The foot of a robot's lower arm is open on one side so that its screws can be reached. The opening needs a cover that lets two cable trunks through.

Datum: the centre of the opening, on its machined rim; x points forward.

- The opening is 224 mm across and the rim 266 mm. M6 threads lie on a 246 mm circle at 0, 60, 120, 150, 210, 240 and 300 degrees.
- Two trunks, 32 mm thick, pass at x ±26. Each has a slit grommet for a 40 mm hole in 2 mm sheet, with 48 mm lips.
- A round boss, 74 mm across, is centred at x −150. It is faced flush with the rim out to 135 mm from the datum, and stands 5 mm above it beyond that. A 40 mm pin stands in its middle.
- A moving rod eye passes 8 mm above the rim near that boss. Nothing may touch it.
- It must keep out hands and coarse dirt. The arm isn't sealed.
- Make 400 a year.

A flat sheet does this job. It is laser-cut from 2 mm S235, tumbled to take off the burrs, and painted.

- 2 mm is what the grommets need. It also leaves 6 mm under the rod eye, and a low button-head screw takes only 3.3 of them.
- Diameter 264 mm covers the opening with a 20 mm overlap and stays inside the rim.
- The two 40 mm holes leave a 12 mm bridge, and the grommets' lips stay 4 mm apart.
- A 60 mm arc cut into the edge clears the pin by 10 mm. The raised part of the boss begins 3 mm outside the sheet's edge, so it needs no room.
- Seven 6.6 mm holes take the screws. The pair at 150 and 210 degrees holds the sheet down on both sides of the arc.

The arc ends on the rim, 8 mm outside the opening, so the sheet keeps out coarse dirt there too. An arc of 88 mm would give the pin more room, but it would reach 6 mm inside the opening's edge and leave a gap beside the boss, 6 mm wide and 38 mm long, where chips and grit can enter. Fine dust can enter even so, which is acceptable in an unsealed arm.

The part in CadQuery (millimetres):

```python
"""Foot cover."""

import math
import cadquery as cq


def polar(r, angle):
    return r * math.cos(math.radians(angle)), r * math.sin(math.radians(angle))


def circle(d, angles, centre=(0, 0)):
    """Points on a bolt circle, at the angles given."""
    return [(centre[0] + polar(d / 2, a)[0], centre[1] + polar(d / 2, a)[1]) for a in angles]


CLEAR = {3: 3.4, 4: 4.5, 5: 5.5, 6: 6.6, 8: 9, 10: 11, 12: 13.5, 16: 17.5, 20: 24}  # ISO 273
CRANK_R = 150
GROMMETS_X = (-26, 26)
FOOT_COVER_SCREWS = circle(246, [0, 60, 120, 240, 300, 150, 210])
CRANK_NOTCH = 60  # clears the crank pin and ends on the rim, 8 outside the opening
COVER_T = 2
FOOT_COVER_D = 264
GROMMET = (40, 32, 48)

cover = (
    cq.Workplane("XY")
    .circle(FOOT_COVER_D / 2)
    .extrude(COVER_T)
    .faces(">Z")
    .workplane(origin=(0, 0, 0))
    .pushPoints(FOOT_COVER_SCREWS)
    .hole(CLEAR[6])
    .faces(">Z")
    .workplane(origin=(0, 0, 0))
    .pushPoints([(x, 0) for x in GROMMETS_X])
    .hole(GROMMET[0])
)
notch = cq.Workplane("XY").center(-CRANK_R, 0).circle(CRANK_NOTCH / 2).extrude(COVER_T)

result = cover.cut(notch)
```
